The part links a pneumatic piston to two jaw levers. Datum: the line through the two drive pins, rearward positive.
- Pins of 6.97 mm stand at ±16.5 mm and must swivel. Each jaw's forked lever leaves 12.6 mm between its plates.
- The rear end, at 69.8 mm, enters a 12 mm piston socket and is held by an M6 screw. On the way it runs in a 12 mm plain bearing and a lip seal.
- It slides 34.1 mm between cheeks 22 mm apart. Each cheek has a groove 6 mm wide and 2.6 mm deep on the centre line. With the piston back, the grooves run out on a 10 mm radius from 1.3 mm, and a bush stands at 6.5 mm.
- An M6 adjusting screw, 37 mm long under a head 10 mm wide and 8 mm high, enters from the front.
- Pull: 0.94 kN. Side force when one jaw bears alone: 2.1 kN.
- 600 a year, greased.

Side force is the awkward load: 2.1 kN would bend a 12 mm rod and wear its bearing. So the rod and crosshead are one piece, and the crosshead carries two keys that run in the cheeks' grooves. They are 5.96 mm wide and enter the grooves by 2.4 mm. Their rear ends are bevelled 4.5 mm at 30° to clear the grooves' run-out.

The piece is turned from 16MnCr5 with a 46 mm head. Milling away four corners leaves the keys and two arms, 12 mm thick, which fit between the lever plates with 0.3 mm a side. Case-hardening and grinding give the rod, pin holes and keys hard running faces over a tough core.

A recess 10.4 mm wide and 7.7 mm deep takes the adjusting screw's head, and its thread runs 38 mm up the rod. The rear thread is separate, 14 mm deep.

The model, in FreeCAD:

```python
"""Piston rod: origin between the drive pins, y toward the piston.

PIVOT_Y, PIN_Y and ROD_END_Y are measured instead from the joint of the gripper's housings, 14.82 behind the pins with the piston back.
"""

import math

import FreeCAD as App
import Part
from FreeCAD import Vector

PITCH = {2.5: 0.45, 3: 0.5, 4: 0.7, 5: 0.8, 6: 1.0}
EDGE = 0.3  # broken edges and lead-ins
DRILL_POINT = 140  # solid carbide drills
PIVOT_X = 32.5
PIVOT_Y = -33
OVERTRAVEL = 1
SLOT_ANGLE = 79
SLOT_OFFSET = 12.6
PIN_HOLE = 7
PIN_X = 16.5
CROSS_D, CROSS_FRONT, CROSS_REAR, CROSS_T, CROSS_EDGE = 46, 7.5, 6, 12, 2
GUIDE_KEY_W, GUIDE_KEY_TOP, GUIDE_KEY_R = 5.96, 13.4, 0.5  # two ground keys carry the jaws' side force into the cheeks
KEY_BEVEL, KEY_BEVEL_ANGLE = 4.5, 30  # clears the run-out of the grooves, also with the crosshead drawn back onto the bush
ROD_D = 11.97
ROD_END_Y = 55
ROD_THREAD = 14
RELIEF_W, RELIEF_FLAT, RELIEF_DEEP, RELIEF_R = 2.5, 1.4, 0.3, 0.8  # grinding relief DIN 509 E
ROD_NOSE_D, ROD_NOSE = 11, 1.5
ANGLE_L = 37
ANGLE_HEAD = 8
ANGLE_PROUD = 0.3
ANGLE_SINK_D, ANGLE_SINK_R = 10.4, 0.4
ANGLE_SINK, ANGLE_THREAD = ANGLE_HEAD - ANGLE_PROUD, ANGLE_L + PITCH[6]


def pin_place(jaw_angle):
    """y of the drive pins when the jaws stand so many degrees open from parallel."""
    slot = math.radians(SLOT_ANGLE - jaw_angle)
    return PIVOT_Y + ((PIVOT_X - PIN_X) * math.sin(slot) - SLOT_OFFSET) / math.cos(slot)


PIN_Y = round(pin_place(-OVERTRAVEL), 2)
ROD_L = ROD_END_Y - PIN_Y


def hole(mouth, into, d, depth, lead=0.0):
    """The cutters of a hole with a chamfered mouth."""
    cutters = [Part.makeCylinder(d / 2, depth, mouth, into)]
    if lead:
        cutters.append(Part.makeCone(d / 2 + lead, d / 2, lead, mouth, into))
    return cutters


def core_depth(size, depth):
    """The tap drill runs on two pitches under the thread."""
    return depth + 2 * PITCH[size]


def tapped(mouth, into, size, depth):
    return hole(mouth, into, size, depth, 0.2) + hole(mouth, into, size - PITCH[size], core_depth(size, depth))


def drill_point(mouth, into, d):
    return Part.makeCone(d / 2, 0, d / 2 / math.tan(math.radians(DRILL_POINT / 2)), mouth, into)


r, front, rear, root = CROSS_D / 2, -CROSS_FRONT, CROSS_REAR, ROD_D / 2 - RELIEF_DEEP
outline = Part.makePolygon([Vector(x, y, 0) for x, y in [
    (root, rear + RELIEF_R), (root, rear + RELIEF_FLAT), (ROD_D / 2, rear + RELIEF_W),
    (ROD_D / 2, ROD_L - ROD_NOSE), (ROD_NOSE_D / 2, ROD_L), (0, ROD_L),
    (0, front), (r - CROSS_EDGE, front), (r, front + CROSS_EDGE), (r, rear - CROSS_EDGE), (r - CROSS_EDGE, rear),
    (root + RELIEF_R, rear)]])
bend = RELIEF_R * (1 - math.sqrt(0.5))
relief = Part.Arc(
    Vector(root + RELIEF_R, rear, 0), Vector(root + bend, rear + bend, 0), Vector(root, rear + RELIEF_R, 0)).toShape()
section = Part.Face(Part.Wire(outline.Edges + [relief]))
rod = section.revolve(Vector(0, 0, 0), Vector(0, 1, 0), 360)

# Four corners are cut away, and leave two arms for the pins and two keys for the cheeks
corner = Part.makeBox(r, 2 * r, r, Vector(-r / 2, -r, -r / 2))
corner = corner.makeFillet(GUIDE_KEY_R, [e for e in corner.Edges if e.BoundBox.YLength > r])
for x in (-1, 1):
    for z in (-1, 1):
        rod = rod.cut(corner.translated(Vector(x * (GUIDE_KEY_W + r) / 2, 0, z * (CROSS_T + r) / 2)))

low = GUIDE_KEY_TOP - KEY_BEVEL * math.tan(math.radians(KEY_BEVEL_ANGLE))
for way in (-1, 1):
    bevel = Part.makePolygon([Vector(-r, y, way * z) for y, z in [
        (front, GUIDE_KEY_TOP), (rear - KEY_BEVEL, GUIDE_KEY_TOP), (rear, low), (rear, r), (front, r),
        (front, GUIDE_KEY_TOP)]])
    rod = rod.cut(Part.Face(bevel).extrude(Vector(2 * r, 0, 0)))

back, ahead = Vector(0, 1, 0), Vector(0, -1, 0)
cutters = []
for x in (-PIN_X, PIN_X):
    for way in (-1, 1):
        cutters += hole(Vector(x, 0, way * CROSS_T / 2), Vector(0, 0, -way), PIN_HOLE, CROSS_T / 2, EDGE)
cutters += tapped(Vector(0, ROD_L, 0), ahead, 6, ROD_THREAD)

sink = Part.makeCylinder(ANGLE_SINK_D / 2, ANGLE_SINK, Vector(0, front, 0), back)
cutters.append(sink.makeFillet(ANGLE_SINK_R, [max(sink.Edges, key=lambda e: e.CenterOfMass.y)]))
cutters += tapped(Vector(0, front + ANGLE_SINK, 0), back, 6, ANGLE_THREAD)

cutters.append(drill_point(Vector(0, ROD_L - core_depth(6, ROD_THREAD), 0), ahead, 6 - PITCH[6]))
cutters.append(drill_point(Vector(0, front + ANGLE_SINK + core_depth(6, ANGLE_THREAD), 0), back, 6 - PITCH[6]))
for cutter in cutters:
    rod = rod.cut(cutter)

result = rod.removeSplitter()
Part.show(result)
```
